Turning at 2,000 rpm around a stationary 25 mm cable tube, this input shaft drives a strain wave gear by keeping a thin flexible bearing oval, 0.3 mm out and in. From the motor end, a seal for 38 mm runs at 11.5 to 16.5 mm, a 40 mm bore ball bearing sits at 18.7 to 25.7 mm, the flexible bearing (45 mm bore, inner ring 6.4 mm wide) is centred at 39.5 mm, a 35 mm bore ball bearing sits at 43.2 to 50.2 mm, and a seal for 35 mm runs at 51.2 to 55.2 mm. The motor hub has a 29 mm spigot and six M3 screws on a 33.5 mm circle, and an encoder ring at the far end has a 28 mm spigot and six M2 screws on 31.5 mm; the peak is 3.3 N m with a 228 N pull toward the motor, and 5,000 are made a year.

Torque is small here; truth of running decides the design. The cam is one piece with the shaft, so no coupling adds play, and it is ground in the same holding as the journals. Tempered 42CrMo4 tube saves boring out a bar, and it hardens at the cam, journals and seal tracks.

The cam measures 45.63 by 44.43 mm, which includes 0.03 mm of grip on the bearing. A cone at its upper edge draws the round ring oval as it is pressed on, and a 46.6 mm collar stops it. A 44 mm relief beside the collar lets the grinding wheel run out.

Diameters fall toward both ends, so each ball bearing slides over its seal track before it reaches its seat. The lower one stops on the 42.5 mm waist, which takes the pull. The bore steps from 29 to 28 mm and leaves 1.5 mm a side around the cable tube, less the wall of the encoder ring's spigot. The upper end's wall, 3.45 mm, just holds the M2 threads.

The part in CadQuery (millimetres):

```python
"""Hollow shaft."""

import math
import cadquery as cq

BREAK = 0.3
LEAD_IN = 0.5
DRILL_POINT = 140
TAP_DRILL = {2: 1.6, 3: 2.5, 4: 3.3}
UPPER_SEAL = (35, 43, 4)
LOWER_SEAL = (38, 48, 5)
UPPER_BEARING = (35, 47, 7)  # 6807 C3: the tight seat takes up a normal clearance
LOWER_BEARING = (40, 52, 7)  # 6808 C3
SEAL_STOP = 1
WASHER_ROOM = 1.2
SHIM = 0.2
BASE_PLATE = 3  # thickness of the housing's base plate, where the flexible gear's flange rests on it
MODULE = 0.3
WAVE = MODULE  # the cam's rise and fall: the teeth mesh 0.35 deep at its long axis and pass by 0.25 at the short one
BALLS_HEIGHT = 25  # the plane of the wave bearing's balls
FLANGE_THICKNESS = 3
RING_HEIGHT = 17.5
RELIEF_WIDTH = 1
INNER_RING_LIFT = 1
SPLINE_HEIGHT = 11
COVER_PLATE = 4.7
COVER_BOSS_HEIGHT = 3.5
SHAFT_LENGTH, SHAFT_PROUD = 55.5, 11.5  # how far the motor end stands out of the base
UPPER_END_D, UPPER_BORE, UPPER_CIRCLE, UPPER_THREAD, UPPER_THREAD_DEPTH = 34.9, 28, 31.5, 2, 4
LOWER_END_D, LOWER_BORE, LOWER_CIRCLE, LOWER_THREAD, LOWER_THREAD_DEPTH = 37.96, 29, 33.5, 3, 6
END_HOLES, END_DRILL_PAST = 6, 1.5
BORE_STEP = 34
LOWER_SEAT_D, UPPER_SEAT_D = LOWER_BEARING[0] + 0.01, UPPER_BEARING[0] + 0.01  # k5 bearing seats
WAIST_D, COLLAR_D, COLLAR_WIDTH, SHOULDER_D = 42.5, 46.6, 1.5, 37.5
SHAFT_FILLET = 0.8
CAM_D = 45
CAM_WIDTH = 6.4
CAM_FIT, CAM_LEAD_IN = 0.03, 0.8  # tight in the bearing's inner ring, which the cone draws oval as it goes on
CAM_RELIEF_D = 44  # run-out for the grinding wheel, next to the collar
Z_BASE = SHAFT_PROUD
Z_FLEX = Z_BASE + BASE_PLATE
Z_OUTER_RING = Z_FLEX + FLANGE_THICKNESS
Z_INNER_RING = Z_OUTER_RING + INNER_RING_LIFT
Z_SPLINE = Z_INNER_RING + RING_HEIGHT
Z_COVER = Z_SPLINE + SPLINE_HEIGHT
Z_BALLS = Z_FLEX + BALLS_HEIGHT
BASE_WASHER_SEAT = LOWER_SEAL[2] + SEAL_STOP
COVER_TOP = COVER_PLATE + COVER_BOSS_HEIGHT
COVER_SEAL_SEAT = COVER_TOP - UPPER_SEAL[2]
COVER_BEARING_SEAT = COVER_SEAL_SEAT - SEAL_STOP + SHIM
Z_LOWER_BEARING = Z_BASE + BASE_WASHER_SEAT + WASHER_ROOM
Z_UPPER_BEARING = Z_COVER + COVER_BEARING_SEAT - SHIM - UPPER_BEARING[2]
Z_CAM = Z_BALLS - CAM_WIDTH / 2
Z_LOWER_SEAT, Z_WAIST = Z_LOWER_BEARING - LEAD_IN, Z_LOWER_BEARING + LOWER_BEARING[2]
Z_COLLAR, Z_UPPER_END = Z_CAM - COLLAR_WIDTH, Z_UPPER_BEARING + UPPER_BEARING[2]
CAM_LONG, CAM_SHORT = (CAM_D + CAM_FIT) / 2 + WAVE, (CAM_D + CAM_FIT) / 2 - WAVE


def outline(corners):
    """Points (radius, z) through corners (diameter, z) or (diameter, z, chamfer)."""
    spots = [cq.Vector(corner[0] / 2, corner[1]) for corner in corners]
    points = []
    for k, (corner, spot) in enumerate(zip(corners, spots)):
        if len(corner) == 2:
            points.append(spot)
        else:
            points += [spot + (spots[n % len(spots)] - spot).normalized() * corner[2] for n in (k - 1, k + 1)]
    return [(point.x, point.y) for point in points]


def section(corners, fillets=()):
    """The half section of a turned piece; fillets are (diameter, z, radius)."""
    points = outline(corners)
    half = cq.Sketch().polygon(points + points[:1])
    for d, z, radius in fillets:
        half = half.vertices(cq.selectors.NearestToPointSelector((d / 2, z, 0))).fillet(radius).reset()
    return half


def tapped_hole(thread, depth, drill_depth):
    """Goes down from z = 0, and ends in the drill's point."""
    drill = TAP_DRILL[thread]
    point = drill / 2 / math.tan(math.radians(DRILL_POINT / 2))
    half = section([(0, 0), (thread, 0), (thread, -depth), (drill, -depth), (drill, -drill_depth), (0, -drill_depth - point)])
    return cq.Workplane("XZ").placeSketch(half).revolve(360, (0, 0, 0), (0, 1, 0))


upper_thread = tapped_hole(UPPER_THREAD, UPPER_THREAD_DEPTH, UPPER_THREAD_DEPTH + END_DRILL_PAST).val()
lower_thread = (
    tapped_hole(LOWER_THREAD, LOWER_THREAD_DEPTH, LOWER_THREAD_DEPTH + END_DRILL_PAST)
    .rotate((0, 0, 0), (1, 0, 0), 180)
    .val()
)
cam_blank, cam_top = 2 * (CAM_LONG + BREAK), Z_CAM + CAM_WIDTH
half_shaft = section([
    (LOWER_BORE, 0, BREAK), (LOWER_END_D, 0, LEAD_IN), (LOWER_END_D, Z_LOWER_SEAT), (LOWER_SEAT_D, Z_LOWER_SEAT, LEAD_IN),
    (LOWER_SEAT_D, Z_WAIST), (WAIST_D, Z_WAIST, BREAK), (WAIST_D, Z_COLLAR), (COLLAR_D, Z_COLLAR, BREAK),
    (COLLAR_D, Z_CAM), (CAM_RELIEF_D, Z_CAM), (CAM_RELIEF_D, Z_CAM + RELIEF_WIDTH), (cam_blank, Z_CAM + RELIEF_WIDTH), (cam_blank, cam_top, CAM_LEAD_IN + BREAK),
    (SHOULDER_D, cam_top), (SHOULDER_D, Z_UPPER_BEARING), (UPPER_SEAT_D, Z_UPPER_BEARING),
    (UPPER_SEAT_D, Z_UPPER_END), (UPPER_END_D, Z_UPPER_END + LEAD_IN), (UPPER_END_D, SHAFT_LENGTH, BREAK),
    (UPPER_BORE, SHAFT_LENGTH, BREAK), (UPPER_BORE, BORE_STEP + 1), (LOWER_BORE, BORE_STEP),
], fillets=[(WAIST_D, Z_COLLAR, SHAFT_FILLET)])
around_cam = (
    cq.Workplane("XY", origin=(0, 0, Z_CAM))
    .circle(COLLAR_D / 2 + 1)
    .ellipse(CAM_LONG, CAM_SHORT)
    .extrude(CAM_WIDTH)
)
upper_holes = (
    cq.Workplane("XY", origin=(0, 0, SHAFT_LENGTH))
    .polarArray(UPPER_CIRCLE / 2, 0, 360, END_HOLES)
    .eachpoint(lambda loc: upper_thread.moved(loc), True)
)
lower_holes = (
    cq.Workplane("XY")
    .polarArray(LOWER_CIRCLE / 2, 0, 360, END_HOLES)
    .eachpoint(lambda loc: lower_thread.moved(loc), True)
)
shaft = (
    cq.Workplane("XZ")
    .placeSketch(half_shaft)
    .revolve(360, (0, 0, 0), (0, 1, 0))
    .cut(around_cam)
    .cut(upper_holes)
    .cut(lower_holes)
)

result = shaft
```
